Please design a guard over a greased bevel gear pair inside a sealed hull. It keeps grease on the teeth and loose cables off them. We need 120 a year.

Datum: where the axes cross; x towards the motor, y along the axle, z up. The wheel is 49.3 mm across, with its teeth facing the datum and its back at y = 22.5; from y = 14.6 on it is only a 26 mm hub. The pinion is 26.7 mm across and ends at x = 35. The axle is 17 mm thick at the guard and already fitted, so the guard comes from above.

The room has its floor at z = -29, walls at y = ±23, an end wall at x = -27 with 10 mm corners, and a deck at z = 27. Half of the guards go into the hull's other end, where the end wall is at x = -30. The motor's bracket stands at x = 38; its foot and screw heads reach to x = 27 and 9 mm above the floor. Beside the pinion, the floor from y = -23 to -16 is free and may be tapped. There is no load but vibration.

The guard has to follow two gears of different size with very little room, at 120 a year. A mould wouldn't pay, and a folded sheet hood would need many joints. I print it in PA12 powder, which needs no supports inside the hood.

The wall is 1.3 mm, and 1.0 mm at the box's rounded corner. A tall hood of 26.2 mm outer radius, which reaches 26.7 mm from the axis, covers the wheel and leaves about 0.7 mm over its teeth and 0.3 mm under the deck. A lower box, 16 mm high above the axis, covers the pinion with 1.3 mm to spare. The hood is open towards the hull's wall, which closes it.

An 18 mm slot runs down from the axle, so the guard drops over the 17 mm shaft. A notch 10 mm high clears the bracket's foot and screws. The hood's end corner is rounded to 10 mm like the room, and inside to 8.7 mm about the same centre, which keeps the wall at 1.3 mm and clears the wheel. With a square corner inside, the end wall would thin from y = 12.7 to nothing at y = 17.6, which would leave a weak, sharp edge and an open corner 5 mm wide; where the end wall is at x = -30, the hull stands about 3 mm off that edge and grease could get out. A 3 mm foot takes two M3 screws in the free strip of floor, where a driver reaches them from above.

The model, in build123d:

```python
"""Gear guard. A hood over a bevel pair: it keeps the grease on the teeth and the loom off them."""

import math
from dataclasses import dataclass
from build123d import *

PITCH = {2: 0.4, 3: 0.5, 4: 0.7, 5: 0.8, 6: 1, 8: 1.25}
CLEARANCE = {2: 2.4, 3: 3.4, 4: 4.5, 5: 5.5, 6: 6.6, 8: 9}
COUNTERBORE = {3: 6, 4: 7.6, 5: 9.5, 6: 11, 8: 14}
X, Y, Z = Vector(1, 0, 0), Vector(0, 1, 0), Vector(0, 0, 1)
BOTH = (-1, 1)
ROLL_ANGLE, ARM_ANGLE, HEAD_LEAN = 31, 15.5, 2
ROOM = 23
FLOOR = -46
REAR_LEDGE = 194
ROOM_CORNER = 10
AXLE_X = 167
AXLE_Z = -17
BRACKET_X = 38
LIFT_AT = (-365, -37)
ARM_L = 255
MODULE = 2
BIG = 44
SMALL = 20
DROP, SWING = MODULE * (BIG + SMALL), 3 * MODULE * SMALL
SWING_ANGLE = 31
WHEEL_D = 104
AXIS_Z = WHEEL_D / 2 + SWING * math.cos(math.radians(SWING_ANGLE)) + DROP - AXLE_Z
COLLAR_D = 19


def sin(degrees):
    return math.sin(math.radians(degrees))


def cos(degrees):
    return math.cos(math.radians(degrees))


def polar(r, degrees, about=(0, 0)):
    return about[0] + r * cos(degrees), about[1] + r * sin(degrees)


def outline(points):
    """A closed sketch through (u, v) or (u, v, corner)."""
    corners = []
    for k, point in enumerate(points):
        here, size = Vector(point[:2]), point[2] if len(point) > 2 else 0
        back, on = ((Vector(points[(k + n) % len(points)][:2]) - here).normalized() for n in BOTH)
        half = back.get_angle(on) / 2
        leg = size * cos(half) / sin(half) if size > 0 else -size
        crown = here + (back + on).normalized() * (size / sin(half) - size) if size > 0 else None
        corners.append((here + back * leg, crown, here + on * leg))
    edges = []
    for (start, crown, end), following in zip(corners, corners[1:] + corners[:1]):
        if (end - start).length > 1e-6:
            edges.append(Edge.make_three_point_arc(start, crown, end) if crown is not None else Edge.make_line(start, end))
        if (following[0] - end).length > 1e-6:
            edges.append(Edge.make_line(end, following[0]))
    face = Face(Wire(edges))
    return face if face.normal_at().Z > 0 else -face


def rect(u0, u1, v0, v1, corner=0):
    return outline([(u0, v0, corner), (u1, v0, corner), (u1, v1, corner), (u0, v1, corner)])


def belt(a, da, b, db=None):
    """Two circles and their tangents; a slot if they are alike."""
    db = db or da
    way = math.degrees(math.atan2(b[1] - a[1], b[0] - a[0]))
    spread = math.degrees(math.acos((da - db) / 2 / math.dist(a, b)))
    far = [polar(db / 2, way + turn, b) for turn in (-spread, 0, spread)]
    near = [polar(da / 2, way + turn, a) for turn in (spread, 180, -spread)]
    return Face(Wire([Edge.make_three_point_arc(*far), Edge.make_line(far[2], near[0]),
                      Edge.make_three_point_arc(*near), Edge.make_line(near[2], far[0])]))


def across(axis, at):
    """The sketch plane across an axis: (y, z) for X, (x, z) for Y, (x, y) for Z."""
    return Plane(axis * at, x_dir=Y if axis == X else X, z_dir=-Y if axis == Y else axis)


def pad(sketch, axis, start, end, mode=Mode.ADD):
    faces = sketch if isinstance(sketch, list) else sketch.faces()
    extrude([across(axis, start) * face for face in faces], end - start, dir=axis, mode=mode)


def pocket(sketch, axis, start, end):
    pad(sketch, axis, start, end, Mode.SUBTRACT)


def trim(sketch, axis):
    pad(sketch, axis, -1000, 1000, Mode.INTERSECT)


def half_section(profile, way, through):
    radial = Y if abs(way.X) > 0.9 else X - way * way.X
    return Plane(through, x_dir=radial, z_dir=radial.cross(way)) * outline([(d / 2, *rest) for d, *rest in profile])


def holes(points, way, profile):
    """Holes of one profile of (diameter, depth), sunk along a way."""
    closed = [(0, profile[0][1]), *profile] + ([(0, profile[-1][1])] if profile[-1][0] else [])
    add([Solid.revolve(half_section(closed, way, at), 360, Axis(at, way)) for at in points], mode=Mode.SUBTRACT)


def point(d, depth):
    """The end of a hole that a 140 degree drill leaves."""
    return [(d, depth), (0, depth + d / 2 * sin(20) / cos(20))]


def drill(points, way, d, depth, blind=False):
    holes(points, way, [(d, 0)] + (point(d, depth) if blind else [(d, depth)]))


def tap(points, way, d, depth, pitch=None):
    pitch = pitch or PITCH[d]
    core = round(d - pitch, 1)
    holes(points, way, [(d, 0), (d, depth), (core, depth), *point(core, depth + 2 * pitch)])


@dataclass
class Screws:
    """Like screws: where their heads bear, the way of their shanks, and how thick the work is that they clamp."""
    kind: str
    d: int
    length: int
    grip: float
    way: Vector
    points: list
    sealed: bool = False       # on a sealing ring

    @property
    def name(self):
        return f"{self.kind} screw M{self.d}x{self.length}"

    @property
    def mouths(self):
        return [Vector(at) + self.way * self.grip for at in self.points]

    @property
    def tap_depth(self):
        return math.ceil(2 * (self.length - self.grip + 1.5 * PITCH[self.d])) / 2

    def clear(self, sunk=0):
        wide, head = CLEARANCE[self.d], 2.24 * self.d
        mouth = [(COUNTERBORE[self.d], -sunk), (COUNTERBORE[self.d], 0), (wide, 0)] if sunk else [(wide, 0)]
        holes(self.points, self.way, ([(head, 0), (wide, (head - wide) / 2)] if self.kind == "Countersunk" else mouth) + [(wide, self.grip)])

    def tap(self):
        tap(self.mouths, self.way, self.d, self.tap_depth)

    def tap_through(self, depth):
        drill(self.mouths, self.way, self.d, depth)

    def threads(self, depth, frame=Location()):
        """The tapped holes of a bought unit that is drawn in that frame."""
        ends = [[tuple((frame.inverse() * Pos(at + self.way * deep)).position) for deep in (0, depth)] for at in self.mouths]
        return [{"male": False, "d": self.d, "pitch": PITCH[self.d], "from": a, "to": b} for a, b in ends]


GUARD_SCREWS = Screws("Cap", 3, 8, 3, -Z, [(x, -19.3, FLOOR - AXLE_Z + 3) for x in (13.5, 22)])
BODY = Pos(0, 0, AXIS_Z)
ROLL = BODY * Rot(ROLL_ANGLE, 0, 0)
ARM = ROLL * Pos(LIFT_AT[0], 0, LIFT_AT[1]) * Rot(0, ARM_ANGLE, 0)
HEAD = ARM * Pos(-ARM_L, 0, 0) * Rot(0, HEAD_LEAN - ARM_ANGLE, 0)


def head(*points):
    return "head", HEAD, *points


floor, end, wall, shield, side = FLOOR - AXLE_Z, BRACKET_X - 0.3, 1.3, 5.5, ROOM - 0.3
hood = lambda r, back: outline([(-r, floor), (-r, r, r - 0.5), (back, r, 8), (back, floor)])
rear = AXLE_X - REAR_LEDGE + 0.3
with BuildPart() as inside:                            # its end corner shares the outside's centre, so the wall keeps its thickness
    pad(hood(26.7 - wall, end - wall), Y, shield + wall, ROOM)
    trim(outline([(rear + wall, 0), (60, 0), (60, ROOM + 1), (rear + ROOM_CORNER, ROOM + 1), (rear + ROOM_CORNER, side - wall),
                  (rear + wall, side - wall, ROOM_CORNER - wall)]), Z)
with BuildPart() as guard:
    pad(hood(26.7, end), Y, shield, side)
    pad(outline([(-11, floor), (-11, 16, 11), (end, 16), (end, floor)]), Y, -16, shield)
    pad(rect(9, 26, -side, -16), Z, floor, floor + GUARD_SCREWS.grip)
    add(inside.part, mode=Mode.SUBTRACT)
    pocket(outline([(wall - 11, floor), (wall - 11, 16 - wall, 9), (BRACKET_X, 16 - wall), (BRACKET_X, floor)]), Y, wall - 16, 16 - wall)
    pocket([belt((0, 0), COLLAR_D - 1, (0, 2 * floor)), rect(26.5, BRACKET_X, floor, floor + 10)], Y, -ROOM, ROOM)
    trim(rect(rear, 60, -side, side, ROOM_CORNER), Z)
    GUARD_SCREWS.clear()

result = guard.part
```
